Please design the link between a crank and a finger's lever in a small gripper. Put the origin at the crank pivot, on the link's eye plane, with x toward the lever pivot and z toward the crank.

- Crank pivot: bronze bush, 6 mm outside and 5 long, clamped to the crank. The crank's face is at z 2.5. The screw's collar, 7.5 mm across, is at z −2.5, with the head below it.
- Lever pivot, at x 32.1: an M3 brass insert, 4 mm across and 5.7 long, held in this link. A bush is clamped onto it at z 2.3.
- The palm's floor is at z −4.2.
- At full opening, the crank pivot of a second link, a copy of this one, stands at (22.2, −6.1) on the same level.

The link pushes with up to 158 N, and the lever takes that force at z 4.8. Dry, indoors. We build 400 a year.

A straight link would hit the opposite crank eye: with both at 4.6 mm half-width they need 9.2 mm between centres, and only 6.1 mm is there. So the link bows by 4.3 mm away from it, and a web fills the inside of the bow as far as that eye allows.

It is printed flat in PLA, nearly solid, so the layers run along the link. The body is 5.8 mm thick to hold the 5.7 mm insert. At the crank it steps down to 4.6 mm, which leaves 0.2 mm at each end of the bush and room for the screw's head. The eye is reamed to 6.1 mm.

The bow and the height offset both bend it. The worst section short of the insert, about 24 mm from the crank, sees 158/53 + 158 × 3.3/82 + 158 × 4.2/52 = 22 MPa. That is acceptable for short grips, not for a lasting full load.

CAD program (build123d, mm):

```python
"""Driving rod. Crank eye at the origin, insert at the far end; the bow clears the other rod's crank eye when the fingers are open."""

from build123d import *

PLAY = 0.2  # between printed faces that pass each other
LEAD_IN = 0.3
DRIVE_LENGTH = 32.1
BUSH_LENGTH = 5.0
EYE_BORE = 6.1
COLLAR_D = 7.5
INSERT_D = 4.0
EYE_T, EYE_R = BUSH_LENGTH - 2 * PLAY, 4.6
DRIVE_T, DRIVE_BOW = 5.8, 4.3
DRIVE_WEB = [(0.9, -4.5), (19.5, -0.5, 12), (24.0, -1.2), (20.0, 3.0)]  # fills the bow as far as the other rod allows


def outline(corners):
    """A polygon from corners (x, y) or (x, y, radius)."""
    points = [c[:2] for c in corners]
    if sum(a[0] * b[1] - b[0] * a[1] for a, b in zip(points, points[1:] + points[:1])) < 0:
        points.reverse()
    with BuildSketch() as sketch:
        Polygon(*points, align=None)
        for x, y, *radius in corners:
            if any(radius):
                fillet(sketch.vertices().sort_by_distance((x, y, 0))[0], radius[0])
    return sketch.sketch


def facing_down(z):
    """Holes from this plane go upward; x is kept and y is turned round."""
    return Plane((0, 0, z), x_dir=(1, 0, 0), z_dir=(0, 0, -1))


def from_below(z, *spots):
    return [facing_down(z).location * Pos(x, -y) for x, y in spots]


def from_above(z, *spots):
    return [Pos(x, y, z) for x, y in spots]


with BuildPart() as rod:
    with BuildSketch(Plane.XY.offset(EYE_T / 2)):
        SlotArc(Edge.make_three_point_arc((0, 0), (DRIVE_LENGTH / 2, DRIVE_BOW), (DRIVE_LENGTH, 0)), 2 * EYE_R)
        add(outline([(0, 0), *DRIVE_WEB]))
    extrude(amount=-DRIVE_T)
    with Locations((COLLAR_D / 2 + 2 * PLAY, 0, -EYE_T / 2)):  # step for the crank screw's head
        Box(DRIVE_LENGTH, DRIVE_LENGTH, DRIVE_T, align=(Align.MAX, Align.CENTER, Align.MAX), mode=Mode.SUBTRACT)
    with Locations(*from_above(EYE_T / 2, (0, 0)), *from_below(-EYE_T / 2, (0, 0))):
        CounterSinkHole(EYE_BORE / 2, EYE_BORE / 2 + LEAD_IN, EYE_T / 2, 90)
    with Locations((DRIVE_LENGTH, 0, EYE_T / 2)):
        CounterSinkHole(INSERT_D / 2, INSERT_D / 2 + LEAD_IN, DRIVE_T, 90)

result = rod.part
```
